- Holds 20 kg of spray liquid in the middle of a drone, and is lifted out upward. 20,000 a year.
- Datum: x from the middle plane, y forward from the outlet's axis, z above the ground, in mm.
- It rests on three load cells at z = 590: (±163, −35) and (0, 171). Two hold-down lugs, each with a 40 × 80 foot, are fixed under it at the same height at (±161, 43).
- Below that it passes between hoses at x = ±140. Stops stand at x = ±133.5, and a frame at y = 158.
- Above, a battery stands at y = −108 and a cover at y = 206.
- Outlet: a sump turns onto a 56 mm neck ending at z = 262, and seals with an O-ring in its 51 mm bore.
- Filler: a 110 mm bayonet cap on a 96 mm neck at (−122, 0, 758), leaning 10° outward; a strainer hangs in a 68 mm mouth.
- A flowmeter plate needs a flat 92 × 126 on the back.
- Loads: 4 g upward on the lugs, 3 g down on the cells, 0.1 bar inside. Pesticides and sun.

The room dictates a mushroom: a narrow trunk between the beams and a wide head above them. Blow moulding makes this as one hollow piece, with no glued or bolted joint to leak. HDPE resists the chemicals, and the lugs and meter plate can be welded to it.

The trunk is 264 mm wide, 1.5 mm from each side stop, and its foot slopes toward the outlet. The head spreads to 400 mm. Its flat underside at z = 590 is the shoulder that rests on the cells and takes the lugs. Together they hold 29 litres to the brim, so 20 kg goes in with room to spare.

The wall is 2.5 mm. Edges are blended at 18 mm, because a blown wall thins in sharp corners.

The tank is blown through the outlet neck, which also sizes the bore for the O-ring. The filler's 68 mm mouth is cut open afterwards. Both necks carry two ribs, each with a ramp and a stop for the bayonets. Two shallow flutes run up the back, outside the flowmeter's flat.

The model, in build123d:

```python
"""Tank."""

import math
from build123d import *

SKIN = 2.5  # the tank's wall
TANK_R = 18
SHOULDER_Z = 590
TANK_FOOT = 285
TANK_BACK = -80
WAIST = 132
TRUNK_CORNER = -52
TANK_HEAD = [(200, 0, 650, 0, 0), (0, 200, 650, 90, 0), (0, -104, 650, -90, 0), (200, 135, 650, 40, 0), (200, -70, 650, -45, 0), (0, 0, 720, 0, 90),
             (0, 0, SHOULDER_Z, 0, -90), (200, 0, 696, 0, 52), (0, 200, 645, 90, 48), (0, -104, 698, -90, 45)]
TANK_TRUNK = [(WAIST, 0, 500, 0, 0), (0, 154, 500, 90, 0), (0, TANK_BACK, 500, -90, 0), (WAIST, 105, 500, 45, 0), (WAIST, TRUNK_CORNER, 500, -45, 0), (0, 0, 660, 0, 90),
              (0, 0, TANK_FOOT, 0, -90), (WAIST, 0, 322, 0, -64), (0, 154, 325, 90, -70), (0, TANK_BACK, 325, -90, -45)]
FILLER_AT = (-122, 0, 758)
FILLER_LEAN = 10
FILLER_D = 96
FILLER_R = 6
FILLER_MOUTH = 68
OUTLET_D = 56
OUTLET_Z = 262
FLUTE_X, FLUTE_Z, FLUTE_R, FLUTE_DEEP = 88, (345, 480), 6, 2
RIB_AT = 11
RIB_T = 2.6
RIB_H = 2
LUG_HALF = {FILLER_D: 21, OUTLET_D: 12}


def sin(angle):
    return math.sin(math.radians(angle))


def cos(angle):
    return math.cos(math.radians(angle))


def facet_plane(x, y, z, bearing, rise):
    return Plane((x, y, z), x_dir=(-sin(bearing), cos(bearing), 0), z_dir=(cos(bearing) * cos(rise), sin(bearing) * cos(rise), sin(rise)))


FILLER = Pos(*FILLER_AT) * Rot(Y=-FILLER_LEAN)


def outline(corners, plane=Plane.XY):
    """A closed outline; a third number rounds that corner."""
    area = sum(a[0] * b[1] - a[1] * b[0] for a, b in zip(corners, [*corners[1:], corners[0]]))
    with BuildSketch(plane) as sketch:
        Polygon(*[c[:2] for c in (corners if area > 0 else corners[::-1])], align=None)
        for c in corners:
            if len(c) > 2:
                fillet(sketch.vertices().sort_by_distance((*c[:2], 0))[0], c[2])
    return sketch.sketch


def section(corners):
    """Half a section as (radius, z), to revolve about z."""
    return outline(corners, Plane.XZ)


def circles(d, plane=Plane.XY, spots=((0, 0),), bore=0):
    with BuildSketch(plane) as sketch:
        with Locations(*spots):
            Circle(d / 2)
            if bore:
                Circle(bore / 2, mode=Mode.SUBTRACT)
    return sketch.sketch


def faceted(facets, radius, wall=0, about=Plane.YZ):
    """A symmetrical body bounded by flat facets, every crease blended; with a wall, the room inside it."""
    planes = [facet_plane(*facet).offset(-radius) for facet in facets]
    flip = lambda v: v - about.z_dir * (2 * v.dot(about.z_dir))
    planes += [Plane(flip(p.origin), z_dir=flip(p.z_dir)) for p in planes if abs(p.z_dir.dot(about.z_dir)) > 0.001]
    with BuildPart() as core:
        Box(2000, 2000, 2000)
        for plane in planes:
            split(bisect_by=plane, keep=Keep.BOTTOM)
        offset(amount=radius - wall, kind=Kind.ARC)
    return core.part


CUT = Mode.SUBTRACT


def tank_body(wall=0):
    """The blown shape, 29 litres to the brim and filled to 20 by weight; with a wall, the room inside it."""
    with BuildPart() as body:
        add(faceted(TANK_HEAD, TANK_R, wall))
        add(faceted(TANK_TRUNK, TANK_R, wall))
        under = body.faces().filter_by(Plane.XY).filter_by(lambda f: abs(f.center().Z - SHOULDER_Z - wall) < 0.1)[0]
        fillet(under.inner_wires()[0].edges(), 4 + wall)
        with Locations(FILLER):
            add(filler_neck(wall))
        on_neck = lambda p: abs(math.hypot(p.X, p.Y) - FILLER_D / 2 + wall) < 0.01 and p.Z < -20
        fillet(body.edges().filter_by(lambda e: all(on_neck(Plane(FILLER).to_local_coords(e @ t)) for t in (0, 0.5, 1))), 3 + wall)
        revolve(section([(0, OUTLET_Z - wall), (OUTLET_D / 2 - wall, OUTLET_Z - wall), (OUTLET_D / 2 - wall, TANK_FOOT + wall, 3 + wall), (OUTLET_D / 2 + 6, TANK_FOOT + wall), (0, TANK_FOOT + 20)]))
        for lip, d in ((FILLER, FILLER_D), (Pos(0, 0, OUTLET_Z) * Rot(X=180), OUTLET_D)):
            add(lip * (rib_hollows(d) if wall else bayonet_ribs(d)))
        r, (low, high) = FLUTE_R + wall, FLUTE_Z
        with BuildPart(*[Pos(x, TANK_BACK + FLUTE_DEEP - FLUTE_R) for x in (-FLUTE_X, FLUTE_X)], mode=CUT):
            with Locations((0, 0, (low + high) / 2)):
                Cylinder(r, high - low)
            with Locations((0, 0, low), (0, 0, high)):
                Sphere(r)
    return body.part


def filler_neck(wall):
    r = FILLER_D / 2 - wall
    with BuildPart() as neck:
        revolve(section([(0, -wall), (r, -wall, FILLER_R - wall), (r, -70), (0, -70)]))
    return neck.part


def bayonet_ribs(d):
    """Two ribs on a neck, each with a ramp and a stop; z outward from the neck's lip."""
    half, top = LUG_HALF[d], RIB_T - RIB_AT
    side = [(-half - 4, top), (-half - 4, 1.2 - RIB_AT), (4 - half, -RIB_AT), (half, -RIB_AT), (half, -RIB_AT - 4), (half + RIB_T, -RIB_AT - 4), (half + RIB_T, top)]
    with BuildPart() as ribs:
        for turn in (0, 180):
            extrude(outline(side, Plane(Rot(Z=turn) * Plane.XZ.location)), -d)
        extrude(circles(d + 2 * RIB_H, bore=d - 1), -2 * RIB_AT, mode=Mode.INTERSECT)
    return ribs.part


def rib_hollows(d):
    """Where the blown wall sinks into the ribs."""
    shift, z = 4, RIB_T / 2 - RIB_AT
    r = d / 2 - SKIN - shift
    with BuildPart() as hollow:
        revolve(section([(0, z - 3), (r - 0.3, z - 3), (r + 0.5, z - 0.3), (r + 0.6, z + 0.7), (r - 0.3, z + 3.2), (0, z + 3.2)]))
    with BuildPart() as hollows:
        with Locations((0, shift), (0, -shift)):
            add(hollow.part)
    return hollows.part


with BuildPart() as tank:
    add(tank_body())
    add(tank_body(SKIN), mode=CUT)
    extrude(circles(FILLER_MOUTH, Plane(FILLER)), 2 * SKIN, both=True, mode=CUT)

result = tank.part
```
